This cover closes the underside of a robot's upper arm and turns with it. x runs along the arm from the shoulder's lift axis, z toward the biceps, y across.

- Arm plates: outer faces at y ±39, M3 threads at x 122, 156, 190 and 244, z −10.
- Biceps cover: goes on first. Its 3 mm tongues lie on the plates at those threads. Its edge runs 1 mm above the line (x, z) 74, 14; 104, 3; 150, −2; 215, 0; 268, 8. It is 100 mm wide at x 74, 108 at 125 and 100 at 255.
- The shoulder yoke, which doesn't turn, ends at x 60. Its cap, 134 mm wide inside, doesn't turn either; its edge lies over this cover, between x 76 and 100.
- A cable plug, 19 mm across, points down at x 190 and must come out with the cover on. A screwed ring holds it, at z −10 to −20, and is turned by hand.
- Elbow axis at x 320. The forearm bends up from straight; straight, its cover starts at x 347, and at x 360 where z is −30. Its two plates, outer faces at y ±31, are 62 mm discs round the axis; from x 343 on their lower edge runs at z −21.
- Parts that close on each other stay 25 mm apart, for fingers (ISO 13854).
- Indoors, painted, 40 a year.

The cover has to follow a flowing outline and carry only itself, at the end of a joint that feels every gram. Sintered PA12 with a 2.5 mm wall does that without a mould.

It starts at x 74, 14 mm clear of the fixed yoke, and its upper edge follows the biceps cover's line. Under the yoke's cap it is round, 100 mm across about the arm's axis from x 74 to 120, so the gap there doesn't close when the arm turns: it stays 17 mm at its narrowest. The corners of a fuller shape would close it to 11, and a finger needs 25. Beyond x 120 the cover widens to the biceps cover's 108 mm at x 125, 28 mm from the cap's edge. The biceps cover must get the same round end before it is made, and its designer is asked for it. As drawn, its corners still close the gap to the cap to 11 mm, which can crush a finger, and along the seam it stands up to 4 mm proud of this cover. Toward the elbow this cover drops to a tip at x 319, under the joint. There it stays 32 mm from the forearm's cover and just over 25 from the straight lower edges of its plates when the arm is straight, the closest that they come; bending opens the gap. The plates' round ends turn inside the tip, a few millimetres from it, and that gap doesn't change. A tip at x 333 would hide more of the joint, but come within 21 mm of the forearm's cover and about 14 of those edges, too little for a finger when the arm straightens.

Eight M3 screws, four a side, go through 10 mm bosses that land on the tongues at y ±42, so one set of screws clamps both covers to the plates. The heads sink in 6.5 mm wells onto 3 mm floors.

A 60 mm hole at x 190 lets the plug through, and also the fingers that must first unscrew its ring, 34 mm inside. It leaves them 20 mm on each side of the ring, so the plug comes out with the cover on; a 26 mm hole would pass the plug, but leave only 3.5. A diamond on each side and a crease near the elbow are 1.2 mm deep.

The part in CadQuery (millimetres):

```python
"""Upper arm shell."""

import math
import cadquery as cq

WALL = 3
THIN_WALL = 2.5
CREASE_DEPTH = 1.2
CLEAR = {3: 3.4, 4: 4.5, 5: 5.5, 6: 6.6, 8: 9}
HEAD_ROOM = {3: 6.5, 4: 8.5}


def prism(outline):
    """An outline drawn across Y (x, z), run from -70 to 70 along it."""
    return cq.Workplane("XZ").polyline(outline).close().extrude(70, both=True)


def rods(d, spots, start, end):
    """Cylinders along Y at the spots (x, z), from start to end."""
    return cq.Workplane("XZ", origin=(0, start, 0)).pushPoints(spots).circle(d / 2).extrude(start - end)


def section(x, half, z0, z1, n, mid):
    """The outline across X at x: half the width at height mid, z0 to z1 high; n (above, below) is 2 for an ellipse and more for a fuller shape."""
    edges = []
    for high, power in zip((z1 - mid, z0 - mid), n):
        turns = [k * math.pi / 400 for k in range(401)]
        rise = [abs(math.sin(t)) ** (2 / power) if 0 < k < 400 else 0 for k, t in enumerate(turns)]
        fine = [
            cq.Vector(x, half * math.copysign(abs(math.cos(t)) ** (2 / power), math.cos(t)), mid + high * r)
            for t, r in zip(turns, rise)
        ]
        run = [0]
        for a, b in zip(fine, fine[1:]):
            run.append(run[-1] + (b - a).Length)
        points = [fine[0]]
        for k in range(1, 12):
            s = run[-1] * k / 12
            i = sum(1 for length in run if length <= s) - 1
            points.append(fine[i] + (fine[i + 1] - fine[i]) * ((s - run[i]) / (run[i + 1] - run[i])))
        points.append(fine[-1])
        ways = [cq.Vector(0, 0, way * high).normalized() * (run[-1] / 12) for way in (1, -1)]
        edges.append(cq.Edge.makeSpline(points, tangents=ways, parameters=list(range(13)), scale=False))
    return cq.Wire.assembleEdges(edges)


def even(rows, count):
    """Rows at even steps, on curves that pass through the given ones and never overshoot them."""
    steps = [math.hypot(b[0] - a[0], max(abs(v - u) for u, v in zip(a[1:], b[1:]))) for a, b in zip(rows, rows[1:])]
    rates = [[(v - u) / h for u, v in zip(a, b)] for a, b, h in zip(rows, rows[1:], steps)]
    slopes = [
        rates[0],
        *([2 * p * q / (p + q) if p * q > 0 else 0 for p, q in zip(a, b)] for a, b in zip(rates, rates[1:])),
        rates[-1],
    ]
    out = []
    for i in range(count):
        s, k = i * sum(steps) / (count - 1), 0
        while k < len(steps) - 1 and s > steps[k]:
            s, k = s - steps[k], k + 1
        t, h = s / steps[k], steps[k]
        out.append([
            (1 + 2 * t) * (1 - t) ** 2 * a + t * (1 - t) ** 2 * h * p + t * t * (3 - 2 * t) * b + t * t * (t - 1) * h * q
            for a, b, p, q in zip(rows[k], rows[k + 1], slopes[k], slopes[k + 1])
        ])
    return out


def smooth(rows, n, mid, inset=0, count=12):
    """A flowing solid along X through rows (x, half width, z0, z1). With an inset it lies that far inside, and runs past both ends."""
    rows = even(rows, count)
    inner = []
    for k, row in enumerate(rows):
        a, b = rows[max(k - 1, 0)], rows[min(k + 1, count - 1)]
        half, low, high = [inset * math.hypot(1, (b[i] - a[i]) / (b[0] - a[0])) for i in (1, 2, 3)]
        inner.append([row[0], row[1] - half, row[2] + low, row[3] - high])
    inner[0][0] -= 0.3 * inset
    inner[-1][0] += 0.3 * inset
    return cq.Workplane(obj=cq.Solid.makeLoft([section(*row, n, mid) for row in inner]))


BOSS = {3: 10, 4: 12}

FRAME_WAIST = 54
RUNNING_GAP = 3
ROOT_INNER = FRAME_WAIST / 2
ROOT_T = 4
PRONG_INNER = ROOT_INNER + ROOT_T + RUNNING_GAP
PRONG_T = 5
UPPER_GLAND_X = 190
PLUG_HOLE = 60  # with room for the fingers that turn the plug's ring
UPPER_SHELL_SCREWS = [(x, -10) for x in (122, 156, 190, 244)]
UPPER_ROWS = [(74, 54, -55, 56), (125, 54, -55, 56), (195, 53, -54, 55), (255, 50, -50, 47), (300, 48, -46, 42), (338, 46, -41, 36)]
UPPER_MID = 12
UPPER_FULLNESS = (2.3, 3)
ROUND_R, ROUND_END = 50, 120  # up to there it is round about the arm's axis, so that no corner closes on the yoke's cap
UPPER_SEAM = [(70, 16), (104, 3), (150, -2), (215, 0), (268, 8)]
ELBOW_TIP = [(300, -10), (319, -30), (319, -70)]  # leaves a finger's gap of 25 to the straight forearm
ELBOW_CREASE = [(256, 0), (274, -20), (316, -33), (316, -30.5), (275.5, -18), (259, 0)]
UPPER_DIAMOND = [(135, -38), (185, -33), (240, -36), (185, -43)]
TONGUE_T = 3


def upper_solid(inset=0):
    r, x = ROUND_R - inset, ROUND_END + 0.35 * inset
    # what lies beyond the round end and its flare
    outside = (
        cq.Workplane("XZ")
        .polyline([(60, r), (60, r + 20), (x + 25, r + 20), (x, r)])
        .close()
        .revolve(360, (0, 0, 0), (1, 0, 0))
    )
    return smooth(UPPER_ROWS, UPPER_FULLNESS, UPPER_MID, inset, count=10).cut(outside)


def make_upper_arm_shell():
    seat = PRONG_INNER + PRONG_T + TONGUE_T
    part = upper_solid().cut(upper_solid(THIN_WALL))
    part = part.intersect(prism([*UPPER_SEAM, *ELBOW_TIP, (70, -70)]))

    boss_limit = upper_solid(THIN_WALL / 2)
    for s in (1, -1):
        part = part.union(rods(BOSS[3], UPPER_SHELL_SCREWS, s * seat, s * 70).intersect(boss_limit))
        # Clearance holes through the floor of each boss, and the wells that their heads go down
        part = part.cut(rods(CLEAR[3], UPPER_SHELL_SCREWS, s * seat, s * (seat + WALL)))
        part = part.cut(rods(HEAD_ROOM[3], UPPER_SHELL_SCREWS, s * (seat + WALL), s * 70))

    crease_floor = upper_solid(CREASE_DEPTH)
    for outline in (UPPER_DIAMOND, ELBOW_CREASE):
        part = part.cut(prism(outline).cut(crease_floor))

    plug_hole = cq.Workplane("XY", origin=(UPPER_GLAND_X, 0, -40)).circle(PLUG_HOLE / 2).extrude(-30)
    return part.cut(plug_hole)


result = make_upper_arm_shell()
```
